This is the top member on the closed side of a delivery robot's cabinet frame. It ties two corner uprights together, and roof and side panel are fixed to it. We need 200 a year.

Datum: the rail's own axis at mid-length; y points out to the panel, z up.
- The uprights are of aluminium, 25 mm wide, centred at x = ±332.5. Their faces are at y = -12.5, and the rail is joined to these.
- The roof rests at z = 12.5, and is fixed at x = ±170 on the axis.
- The panel's inner face is at y = 16. Round each screw it has a pad 3 mm thick, which reaches in to y = 13. Its M4 screws come at x = -325, 0 and 325, 5 mm below the axis, and must come out again for service. Nobody can reach behind.
- Keep within x = ±350.

Roof, console and screen weigh under 6 kg; this rail takes half, about 30 N.

The rail needs flat faces towards the uprights, the roof and the panel, so I saw it from 25 mm square tube. Its length of 690 mm ends flush with the uprights' outer sides. Aluminium 6063-T6 welds to the frame.

Strength is no issue: 30 N at the middle of the 640 mm between the uprights gives 30 x 640 / 4 / 1,735 mm³ = 3 MPa. The 3 mm wall is there for welding and for the fixings.

The panel must come off, and nobody can reach behind. So the outer face has three 6.1 mm holes for M4 blind rivet nuts. Their reduced heads stand out 0.5 mm, to y = 13, and the panel's pads bear on them. At 5 mm below the axis, a nut's collar still lies on the flat inside of the tube.

The roof stays on, so two 4.1 mm holes in the top take plain blind rivets. All holes go through one wall only, and are drilled in a jig.

CAD program (OpenSCAD, mm):

```openscad
// Far top rail.

$fn = 96;

RIVET_HOLE = 4.1;
RIVET_NUT_HOLE = 6.1;
TUBE = 25;
TUBE_WALL = 3;
FRAME_X = 345;
TOP_RAIL_DROP = 5;
PANEL_SCREW_XS = [-325, 0, 325];
ROOF_RIVET_XS = [-170, 170];
TUBE_R = 2;

module square_tube(length, size = TUBE, wall = TUBE_WALL) {
    rotate([90, 0, 90])
        linear_extrude(length, center = true)
            difference() {
                offset(r = TUBE_R)
                    square(size - 2 * TUBE_R, center = true);
                square(size - 2 * wall, center = true);
            }
}

module wall_hole(d) {
    cylinder(d = d, h = 2 * TUBE_WALL + 1, center = true);
}

difference() {
    square_tube(2 * FRAME_X);

    for (x = PANEL_SCREW_XS)
        translate([x, TUBE / 2, -TOP_RAIL_DROP])
            rotate([-90, 0, 0])
                wall_hole(RIVET_NUT_HOLE);

    for (x = ROOF_RIVET_XS)
        translate([x, 0, TUBE / 2])
            wall_hole(RIVET_HOLE);
}
```
